Each arm of our cargo drone leaves the canopy through a notch that is much bigger than the tube. Please fill that gap against rain and rotor wash. The canopy must still lift straight off, and it must not rub on the arm.

Distances run along the arm from the aircraft's centre:

- Arm tube: 45 mm outside, painted, with the paint masked where something is bonded
- Root fitting on the tube: ends at 270 mm
- Canopy skin: crosses between 298 and 308 mm on the arm's centreline. At the notch's sides it slopes back: its inner face lies at 302 mm at the bottom edge, 295 mm level with the tube's axis and 287 mm at the upper corners
- Notch: 58 mm wide with square corners, open below, with its top edge 29 mm above the tube's axis
- Next fitting outboard: a bonded sleeve whose end face must come to stand at 347 mm, against your part

It carries no flight load. We need 240 a year.

A plain ring on the tube does both jobs: it fills most of the notch and gives the next sleeve a square face to stop on. A rubber grommet would seal tighter, but it would drag when the canopy is lifted, and nothing could be located against it.

The ring is turned from thick-walled 6061-T6 tube, which wastes less metal than solid bar, and anodised. Its outside is 56 mm. That leaves 1 mm at each side of the notch and 1 mm above, so the canopy lifts clear. The notch's square upper corners stay open by up to 13 mm, and spray will pass there; the ring is a shield and not a seal.

The bore is 45.3 mm, which leaves 0.15 mm all round for adhesive. It runs from 290 to 347 mm, 57 mm long. It therefore starts 20 mm clear of the root fitting, and inside the canopy skin by 8 mm above the tube and 5 mm at the tube's sides. At the notch's upper corners the skin slopes back to 287 mm, 3 mm short of the ring, so the two don't overlap there. All four edges have a 1 mm chamfer, which also helps it along the tube.

CAD program (CadQuery, mm):

```python
"""Root collar. It lies along z, which points outboard; z = 0 is its inner end, 290 mm from the aircraft's centre."""

import cadquery as cq

GLUE_GAP = 0.3  # on the diameter of a seat that is bonded to a drawn tube, whose paint is masked there
ARM_D = 45
ARM_SEAT = ARM_D + GLUE_GAP
COLLAR_D, COLLAR_FROM, COLLAR_TO = 56, 290, 347


def make_root_collar():
    return (
        cq.Workplane("XY")
        .circle(COLLAR_D / 2)
        .circle(ARM_SEAT / 2)
        .extrude(COLLAR_TO - COLLAR_FROM)
        .faces("<Z or >Z")
        .edges()
        .chamfer(1)
    )


result = make_root_collar()
```
